Each valve spring in our hydraulic ankle varies a little, and this part lets the technician correct it from outside on the bench. It works in a passage through the solenoid. From the outer face inward, the passage is threaded M5 x 0.5 to 3.6 mm, then 3.6 mm in bore to 6.8 mm, then 3.0 mm in bore to 8.8 mm. The spring is 2.8 mm outside, has a rate of 1.7 N/mm and presses with 4.1 N. At the middle setting its end lies 8.0 mm deep, and we want 0.6 mm of adjustment each way. Oil at up to 3.6 bar stands behind the part and must not leak past it. Once set, it isn't touched again. Two go into every ankle, 2,400 a year.

Three steps follow the passage. A 2.9 mm nose pushes the spring, a 3.54 mm land carries the seal, and an M5 x 0.5 thread does the moving. The part is 8 mm long, so at the middle setting it ends flush with the solenoid's face. Its shoulders then stand 0.6 mm off the steps in the passage, which gives the inward travel.

The fine pitch suits the job: one turn moves the spring by 0.5 mm, or 0.85 N. The full 0.6 mm is 1 N.

The land has a groove of 2 mm diameter and 1.3 mm width for a 2 x 1 O-ring. In the 3.6 mm bore the 1 mm cord has 0.8 mm of room, a squeeze of 20%. A 0.35 mm chamfer starts the thread, and a slot 1 mm wide and deep takes a screwdriver.

It is turned from stainless 303, which cuts cleanly at this size, and the slot is milled. The spring load is far too small to need a harder steel.

CAD program (build123d, mm):

```python
"""Trim screw. Sets the spring, and with it the pressure at which the valve relieves; then threadlocker on its thread holds it.

z runs outward, and the solenoid's outer face is z = 27; the screw is drawn at its middle setting."""

import math
from build123d import *

SHANK_D = 3
TRIM_FROM = 19
TRIM_SEAL_BORE = 3.6
TRIM_GROOVE = (2, 21.3, 22.6)
TRIM_SLOT = 1
TRIM_STEPS = [(SHANK_D - 0.1, 20.8), (TRIM_SEAL_BORE - 0.06, 24), (5, 27)]  # diameter, and the z that it reaches: nose, land, thread
UP = (Align.CENTER, Align.CENTER, Align.MIN)
DOWN = (Align.CENTER, Align.CENTER, Align.MAX)


def rounded(corners, plane=Plane.XY):
    """A face through corners (x, y, radius)."""
    spots, bends = [Vector(c[0], c[1]) for c in corners], []
    for k, (here, corner) in enumerate(zip(spots, corners)):
        r = corner[2] if len(corner) > 2 else 0
        back, on = (spots[k - 1] - here).normalized(), (spots[(k + 1) % len(spots)] - here).normalized()
        half = math.radians(back.get_angle(on)) / 2
        bends.append((here + back * r / math.tan(half), here + (back + on).normalized() * (r / math.sin(half) - r), here + on * r / math.tan(half)) if r else (here, None, here))
    edges = []
    for (start, middle, end), following in zip(bends, bends[1:] + bends[:1]):
        if middle is not None:
            edges.append(Edge.make_three_point_arc(start, middle, end))
        if (following[0] - end).length > 1e-6:
            edges.append(Edge.make_line(end, following[0]))
    face = Face(Wire(edges))
    return plane * (face if face.normal_at().Z > 0 else -face)


def spun(corners):
    """The section (radius, z, corner radius) of a round piece."""
    return rounded(corners, Plane.XZ)


def band(inner, outer, start, end):
    """The ring that a groove takes out."""
    return Solid.revolve(spun([(inner / 2, start), (outer / 2, start), (outer / 2, end), (inner / 2, end)]), 360, Axis.Z)


(_, land), (thread_d, top) = TRIM_STEPS[1:]
with BuildPart() as trim:
    for d, start, end in zip((d for d, _ in TRIM_STEPS), (TRIM_FROM, *(z for _, z in TRIM_STEPS)), (z for _, z in TRIM_STEPS)):
        with Locations((0, 0, start)):
            Cylinder(d / 2, end - start, align=UP)
    chamfer(trim.edges().filter_by_position(Axis.Z, land, land).sort_by(SortBy.RADIUS)[-1], 0.35)
    add(band(TRIM_GROOVE[0], thread_d, *TRIM_GROOVE[1:]), mode=Mode.SUBTRACT)
    with Locations((0, 0, top)):
        Box(thread_d + 1, TRIM_SLOT, TRIM_SLOT, align=DOWN, mode=Mode.SUBTRACT)

result = trim.part
```
